On a folding easel, a hairpin stay reaches back from the spreader's centre joint to the rear leg. Your part hinges the stay to that joint. The datum is the centre rivet's axis, at your part's front face.

- Centre rivet: 5 mm, front to back, with 15 mm washers on both sides.
- Stay: two arms 20 mm high, outer faces 18.5 mm each side of the middle, each with a 1.2 mm washer outside. They turn freely on crosswise 5 mm rivets, whose rolled ends are 7.5 mm across and stand 1.2 mm outside your part.
- Folded, the front legs close in from both sides until they touch your part. Their backs lie 19 mm behind the datum. To fold nearly parallel they need it within 27 mm of the middle.
- The 25 mm rear leg folds in between the arms.

The stay pulls or pushes with 127 N, all of it in the left arm. 30,000 a year.

A U of 3 mm S355 strip, 20 mm high, gives each stay arm an ear and leaves the middle open for the rear leg. It is pressed with 3 mm inside radii, tumbled and powder coated.

The ears are 40.4 mm apart inside: the stay and its washers take 39.4 mm, and 0.5 mm of play remains on each side. Outside, the part reaches 23.2 mm from the middle, within the 27 mm that the front legs allow.

The rolled rivet ends stand outside the ears, where the folded legs would hit them. The stay holes are therefore 27 mm back, which puts the rivet ends about 4 mm behind the legs.

With all the load in one ear, the back plate bends about the centre rivet: 127 × 21.7 = 2.8 Nm. At the hole 22 mm³ is left, so the stress is about 125 MPa. The ears' ends are rounded to 9 mm.

The part in OpenSCAD (millimetres):

```openscad
// Clevis.

$fn = 96;

TUBE = 25;
PIVOT_HOLE = 5.3;
PLAY = 0.5;  // beside each face that turns freely
WIDE_T = 1.2;
STAY_W = 20;
STAY_T = 3;
STAY_IN = TUBE / 2 + 3;
CLEVIS_T = 3;
CLEVIS_R = 3;
CLEVIS_END_R = 9;
CLEVIS_PIN = 27;
CLEVIS_IN = STAY_IN + STAY_T + WIDE_T + PLAY;
CLEVIS_L = CLEVIS_PIN + STAY_W / 2;

ear = CLEVIS_IN + CLEVIS_T;
eps = 0.01;

// Plan from y0 to y1, with its two corners at y0 rounded
module plan(half_w, y0, y1, r) {
    hull() {
        for (x = [-1, 1])
            translate([x * (half_w - r), y0 + r]) circle(r);
        translate([-half_w, y1 - 1]) square([2 * half_w, 1]);
    }
}

module inside() {
    plan(CLEVIS_IN, CLEVIS_T, CLEVIS_L + 2 * eps, CLEVIS_R);
}

// Side view of the ears, with round ends
module side() {
    hull() {
        for (z = [-1, 1])
            translate([CLEVIS_L - CLEVIS_END_R, z * (STAY_W / 2 - CLEVIS_END_R)])
                circle(CLEVIS_END_R);
        translate([-eps, -STAY_W / 2]) square([1, STAY_W]);
    }
}

module back_hole() {
    rotate([-90, 0, 0])
        cylinder(d = PIVOT_HOLE, h = 2 * CLEVIS_L, center = true);
}

module pin_hole() {
    translate([0, CLEVIS_PIN, 0])
        rotate([0, 90, 0])
            cylinder(d = PIVOT_HOLE, h = 2 * (ear + 1), center = true);
}

module clevis() {
    difference() {
        intersection() {
            linear_extrude(STAY_W + 2 * eps, center = true)
                difference() {
                    plan(ear, 0, CLEVIS_L + eps, CLEVIS_R + CLEVIS_T);
                    inside();
                }
            rotate([90, 0, 90])
                linear_extrude(2 * (ear + eps), center = true)
                    side();
        }
        back_hole();
        pin_hole();
    }
}

clevis();
```
